The encoder compartment of a servo motor is closed by a cover, and this piece keeps dust and splashes out of that joint. Everything is in mm from the shaft axis.
- Both joint faces are machined aluminium, 76.3 across the flats. They stay 1.15 apart once the cover bottoms.
- Metal meets metal in the four corners, outside radius 45; the seal must stay within that.
- Four centring posts pass through the joint, out to radius 34.98 near the middle of each side.
- Four M3 screws cross it at 45° on an 84 circle. Their holes must not leak inward.
- The joint is opened for service now and then; light oil mist, up to about 80 °C.
- 10,000 a year.

With the gap fixed at 1.15 mm, thickness is the main choice. A 1.5 mm sheet is squeezed by 0.35, or 23%: enough to follow a machined face without needing much screw force. NBR stands the oil mist and the warmth.

The shape is flat, so a steel-rule die cuts it from sheet in one stroke. A cord laid in the joint would have to dodge four screws; a flat ring can simply surround them.

Along the sides the ring is 3.05 wide. Its inner edge lies 35.1 from the axis, 0.1 outside the posts, which therefore centre it while the cover goes on. They don't stop it turning, so its holes are first lined up by hand with the threads for the screws. In the corners it widens inward round the 3.4 screw holes, so rubber lies between each screw and the compartment. The corners end at radius 44.6, which leaves 0.4 before the metal seats.

CAD program (FreeCAD, mm):

```python
"""Cover gasket. Drawn as cut; it is squeezed by nearly a quarter when the cover's corners seat."""

import FreeCAD as App
import Part
from FreeCAD import Vector
from math import cos, radians, sin, tan

BODY = 77
HOUSING_END = 135
SHIELD_END = 163
SHIELD_L = SHIELD_END - HOUSING_END
GASKET_T = 1.5
GASKET_W = 3.05
GASKET_SEAT_D = 90
BODY_DRAFT = 0.7
COVER_PCD = 84
COVER_HOLE = 3.4
QUADRANTS = ((1, 1), (-1, 1), (-1, -1), (1, -1))


def polar(radius, angle):
    return radius * cos(radians(angle)), radius * sin(radians(angle))


def lean(height, angle):
    return height * tan(radians(angle))


def circle_of(diameter, count, first=0):
    return [polar(diameter / 2, first + k * 360 / count) for k in range(count)]


COVER_PLACES = circle_of(COVER_PCD, 4, 45)


def outline(corners):
    """A closed outline through corners (u, v, radius), rounded at each."""
    points = [Vector(u, v, 0) for u, v, radius in corners]
    arcs = []
    for k, (u, v, radius) in enumerate(corners):
        corner = points[k]
        back = (points[k - 1] - corner).normalize()
        ahead = (points(k + 1) if callable(points) else points[(k + 1) % len(points)]) - corner
        ahead.normalize()
        half_angle = back.getAngle(ahead) / 2
        setback = radius / tan(half_angle)
        inward = (back + ahead).normalize()
        middle = corner + inward * (radius / sin(half_angle) - radius)
        arcs.append((corner + back * setback, middle, corner + ahead * setback))
    edges = []
    for k, (start, middle, end) in enumerate(arcs):
        edges.append(Part.LineSegment(arcs[k - 1][2], start).toShape())
        edges.append(Part.Arc(start, middle, end).toShape())
    return Part.Face(Part.Wire(edges))


def mirrored(corners, sx, sy):
    """The corners of the first quadrant in another one, still counter-clockwise."""
    return [(sx * x, sy * y, radius) for x, y, radius in corners[::sx * sy]]


def all_round(corners):
    return [corner for signs in QUADRANTS for corner in mirrored(corners, *signs)]


COVER_BOSS = COVER_PLACES[0][0] - 4.8


def cover_corner(wall):
    return [(wall, COVER_BOSS, 1.9), (COVER_BOSS, COVER_BOSS, 4.8), (COVER_BOSS, wall, 1.9)]


half = BODY / 2 - lean(SHIELD_L, BODY_DRAFT)
gasket = Part.makeBox(2 * half, 2 * half, GASKET_T, Vector(-half, -half, 0))
gasket = gasket.common(Part.makeCylinder(GASKET_SEAT_D / 2 - 0.4, GASKET_T))

opening = outline(all_round(cover_corner(half - GASKET_W))).extrude(Vector(0, 0, GASKET_T))
holes = [Part.makeCylinder(COVER_HOLE / 2, GASKET_T, Vector(x, y, 0)) for x, y in COVER_PLACES]

result = gasket.cut([opening] + holes)
Part.show(result)
```
